This part carries a motor and a two-stage gear at one end of a floor robot's sweeping roller, and drives the roller through the frame's end wall.

Datum: centre of the motor's face, x along the train, z away from the roller.

1. Motor: 6.4 mm pilot, two M3 threads 17 mm apart across x.
2. A double gear turns on a 2.5 mm pin at x 19.95. Its underside is at z 2.2; its larger wheel, 32.5 mm across, ends at z 10.7.
3. The output gear, 22 mm across, turns at x 36.75 in a 12 × 3.5 mm ball bearing. Its shoulder meets the inner ring at z 1.8.
4. The frame's wall lies against z 0 and is 2.2 mm thick, with a slot 15.4 mm wide round the output. Pilot holes for 2.2 mm screws are at (13.2, ±11). The roller's end is at z −3.
5. A cover with 2.2 mm screws at (6, ±15.6) closes it at z 11.4 and holds the pin's outer end. The cover's arm carries one of the two 4 mm pegs on which the frame swings, at (16.5, −40.2), z 13.2 to 20.4. When the frame meets a sill, the wheels can push on it with up to 43 N.
6. 1,400 rpm, 0.13 N m peak, dusty. 60,000 yearly.

There are only 3 mm between the frame's face and the roller, and the bearing is 3.5 mm wide. So the bearing sits partly in the case's 1.8 mm floor and partly in a round snout that passes through the frame's slot. The snout is 15 mm across and 2.6 mm long. It clears the slot by 0.2 mm a side and the roller by 0.4 mm. A 0.9 mm lip at its end keeps the bearing in, and the seat is 0.04 mm tight.

Placing the bearing, the pin and the motor's pilot in one ABS moulding fixes the gear centres at the floor. The pin sits only 1.4 mm deep there, so the cover has to hold its other end in line. The torque is small. The cover's peg loads the case more: 43 N, 40 mm from the middle of the frame's two screws, puts up to 43 × 40 / 22 + 43 / 2 = 100 N on each. The screws' shanks have play in the floor, so their heads bear on the countersinks, which are 0.95 mm deep and on average 3.45 mm wide. That is 100 / (3.45 × 0.95) = 31 N/mm², and ABS yields at about 40, so the floor holds. The tub opens toward the cover and is injection moulded without slides.

The frame's screws enter from inside before the gears go in. Their heads are countersunk into the floor, so the wheel turns freely above them. The tub's wall follows the gears and is 1.8 mm thick.

CAD program (OpenSCAD, mm):

```openscad
// Roller gear case.

$fn = 96;
eps = 0.01;

LEFT = 1;
RIGHT = -1;
SIDES = [LEFT, RIGHT];
DRAFT = 0.6;
THIN = 1.8;
// for 2.2 thread-forming screws
SMALL_PILOT = 1.75;
SMALL_CLEAR = 2.5;
SMALL_BOSS = 5;
SINK = 4.4;
PRESS = 0.04;
MODULE = 0.7;
PINION_TEETH = 12;
WHEEL_TEETH = 45;
STAGE = MODULE * (PINION_TEETH + WHEEL_TEETH) / 2;
LEVELS = [2.2, 6.7, 11.2];      // gear planes, from the motor's face
CASE_R = 18.7;
CASE_NOSE_R = 14.2;
GEAR_PIN = 2.5;
PIN_SEAT = 0.7;
// MR128
BEARING_OD = 12;
BEARING_W = 3.5;
MOTOR_HOLES = 17;
MOTOR_PILOT = 6.4;
ROLLER_BOX_DEPTH = 11.4;
ROLLER_TEETH = [18, 30];
ROLLER_TRAIN = STAGE + MODULE * (ROLLER_TEETH[0] + ROLLER_TEETH[1]) / 2;
ROLLER_BOX_SCREWS = [[13.2, 11], [13.2, -11]];
ROLLER_COVER_SCREWS = [[6, 15.6], [6, -15.6]];

ROLLER_CIRCLES = [[0, CASE_NOSE_R], [STAGE, CASE_R], [ROLLER_TRAIN, 13.4]];
IDLERS = [[STAGE, 0]];
MOTOR_SCREWS = [for (side = SIDES) [0, side * MOTOR_HOLES / 2]];
output = [ROLLER_TRAIN, 0];

// A disc extruded from one height to another; it narrows by the draft on the way.
module prism(diameter, start, end, draft = DRAFT) {
    h = abs(end - start);
    r = diameter / 2;
    narrow = r - h * tan(draft);
    translate([0, 0, min(start, end)])
        cylinder(h = h, r1 = start < end ? r : narrow, r2 = start < end ? narrow : r);
}

// A band drawn taut round circles [x, radius] on the x axis, with drafted walls.
module wrap(circles, start, end, inset = 0) {
    hull()
        for (c = circles)
            translate([c[0], 0, 0])
                prism(2 * (c[1] - inset), start, end, $fn = 240);
}

module discs(points, diameter, start, end, draft = DRAFT) {
    for (at = points)
        translate(at) prism(diameter, start, end, draft);
}

// A blind hole for a thread-forming screw, with a lead-in.
module pilot(diameter, mouth, bottom) {
    r = diameter / 2;
    rotate_extrude()
        polygon([
            [0, mouth + eps], [r + 0.3, mouth + eps], [r + 0.3, mouth],
            [r + 0.03, mouth - 0.4],
            [r + 0.03 - 0.009 * (mouth - bottom), bottom], [0, bottom]
        ]);
}

module countersink(face, through) {
    rotate_extrude()
        polygon([
            [0, face + eps], [SINK / 2, face + eps], [SINK / 2, face],
            [SMALL_CLEAR / 2, face - (SINK - SMALL_CLEAR) / 2],
            [SMALL_CLEAR / 2, through - eps], [0, through - eps]
        ]);
}

module bearing_seat(mouth, shoulder) {
    r = (BEARING_OD - PRESS) / 2;
    rotate_extrude()
        polygon([
            [0, mouth + eps], [r + 0.4, mouth + eps], [r + 0.4, mouth],
            [r, mouth - 0.7], [r, shoulder], [0, shoulder]
        ]);
}

// The tub of the gear train, with the gear pin's, the cover's and the bearing's bosses.
module gear_tub(depth) {
    difference() {
        wrap(ROLLER_CIRCLES, depth, 0);
        wrap(ROLLER_CIRCLES, depth + eps, THIN, THIN);
    }
    discs(ROLLER_COVER_SCREWS, SMALL_BOSS + 0.2, depth, 0);
    discs(IDLERS, 5.6, THIN - eps, LEVELS[0] - 0.1);
    discs([output], BEARING_OD + 3, eps, THIN - BEARING_W - 0.9, 0);
}

difference() {
    gear_tub(ROLLER_BOX_DEPTH);

    for (at = ROLLER_COVER_SCREWS)
        translate(at) pilot(SMALL_PILOT, ROLLER_BOX_DEPTH, ROLLER_BOX_DEPTH - 5.6);
    discs(ROLLER_COVER_SCREWS, 2.6, -eps, ROLLER_BOX_DEPTH - 7);
    discs(IDLERS, GEAR_PIN - PRESS / 2, PIN_SEAT, ROLLER_BOX_DEPTH, 0);
    discs([[0, 0]], MOTOR_PILOT + 0.1, -eps, THIN + eps, 0);
    discs(MOTOR_SCREWS, 3.2, -eps, THIN + eps, 0);

    translate(output) bearing_seat(THIN, THIN - BEARING_W);
    discs([output], BEARING_OD - 1.4, THIN, -4, 0);
    for (at = ROLLER_BOX_SCREWS)
        translate(at) countersink(THIN, 0);
}
```
